- Has room for the type and the pressure range of a small pneumatic gripper, to be read by the person who connects it.
- Sits on the flat, anodised front face, in the left half.
- Free area there: 50 mm long and 20 mm high, between the body's lower edge and a lock screw that must stay reachable.
- Nothing slides over it, but hands and oily rags do.
- Indoors, oil mist.
- 1,000 a year, applied by hand as the last step.

Oil and wiping rule out paper, so this is self-adhesive polyester film, 0.2 mm thick. Die cutting gives the outline in one stroke, and the film needs no holes or screws in the body.

At 36 x 18 mm it uses most of the free height and leaves 1 mm above and below for placing by hand. The 2 mm corner radii leave no sharp point for a rag to lift.

The part in CadQuery (millimetres):

```python
"""Type label."""

import cadquery as cq

LABEL_H = 18
LABEL_T = 0.2
TYPE_LABEL_W = 36
TYPE_LABEL_R = 2
width = TYPE_LABEL_W
radius = TYPE_LABEL_R

result = (
    cq.Workplane("XY")
    .rect(width, LABEL_H)
    .extrude(LABEL_T)
    .edges("|Z")
    .fillet(radius)
)
```
